Please design the nut that sets a pipette's rest position. A glass-filled PBT spindle, thread Ø8 x 1.5, screws through it. A spring lifts both until the nut's top meets a flat shoulder in the handle, z 0, which has a Ø10.4 hole. The thumb pushes the nut down 19.3 mm and the spring brings it back with 5 to 8 N, thousands of times.

The nut must never turn, though the user twists the spindle with up to 50 N mm. The handle's bore is Ø20.5 at the shoulder and widens downward. Two opposed ribs in it are 2.2 wide and reach in to R6.7 at the shoulder. Both sizes ease with 0.6° of draft, to 1.6 and R7.0 at z -29.5, where the ribs begin.

At one end of the setting a Ø11 collar on the spindle stops against the nut's underside at z -8. At the other a Ø9.4 knob end stops against its top. 50,000 a year.

Two things matter here: a flat top face that comes back to the same height, and a thread long enough not to rock. I mould it in acetal, which slides on the ribs and runs well against the PBT spindle.

The thread uses the full 8 mm, just over five turns, in a Ø12 hub. Only the top 2.5 mm spreads into a flange of Ø19.6, which stands on the shoulder and reaches the ribs. A full-height flange would be a thick lump that sinks as it cools and spoils the flat faces.

Two slots in the flange, 2.4 wide, take the ribs with 0.1 a side at the shoulder, where the volume is set. Lower down the ribs are thinner and the play grows, which can't jam the stroke. The slots end at R6.6, outside the hub, so the thread's wall stays whole. Chamfers of 0.5 on their upper edges help the nut onto the ribs during assembly.

The model, in FreeCAD:

```python
"""Adjusting nut, drawn with its underside at z 0; its top, at z 8 here, meets the shoulder, the brief's z 0.

SHOULDER_Z and RIB_Z are heights above the handle's lower rim, where the bore's radius is BORE_R.
RIB_R and RIB_W are the ribs' sizes at RIB_Z, their lower end.
"""

from math import radians, tan

import FreeCAD as App
import Part
from FreeCAD import Vector

DRAFT = 0.6
SLOPE = tan(radians(DRAFT))
THREAD_D = 8
BORE_R = 11.15
SHOULDER_Z = 85.5
RIBS, RIB_Z, RIB_R, RIB_W = 2, 56, 7, 1.6
NUT_H, NUT_D, NUT_HUB_D, NUT_FLANGE = 8, 19.6, 12, 2.5
Z_AXIS = Vector(0, 0, 1)

room = (SHOULDER_Z - RIB_Z) * SLOPE + 0.1
flange_z = NUT_H - NUT_FLANGE
nut = Part.makeCylinder(NUT_D / 2, NUT_FLANGE, Vector(0, 0, flange_z))
nut.rotate(Vector(), Z_AXIS, 90)  # puts the seam in a slot

slot_l = 2 * (BORE_R - RIB_R + room)
slot_w = RIB_W + 2 * room
slot = Part.makeBox(slot_l, slot_w, NUT_FLANGE, Vector(BORE_R - slot_l / 2, -slot_w / 2, flange_z))
for i in range(RIBS):  # slots for the handle's ribs
    nut = nut.cut(slot.rotated(Vector(), Z_AXIS, 90 + i * 360 / RIBS))

top_lines = [e for e in nut.Edges if isinstance(e.Curve, Part.Line) and abs(e.CenterOfMass.z - NUT_H) < 1e-4]
nut = nut.makeChamfer(0.5, top_lines)  # lead-ins

nut = nut.fuse(Part.makeCone(NUT_HUB_D / 2 - 0.1, NUT_HUB_D / 2, NUT_H)).removeSplitter()
nut = nut.cut(Part.makeCylinder(THREAD_D / 2, NUT_H))

result = nut
Part.show(result)
```
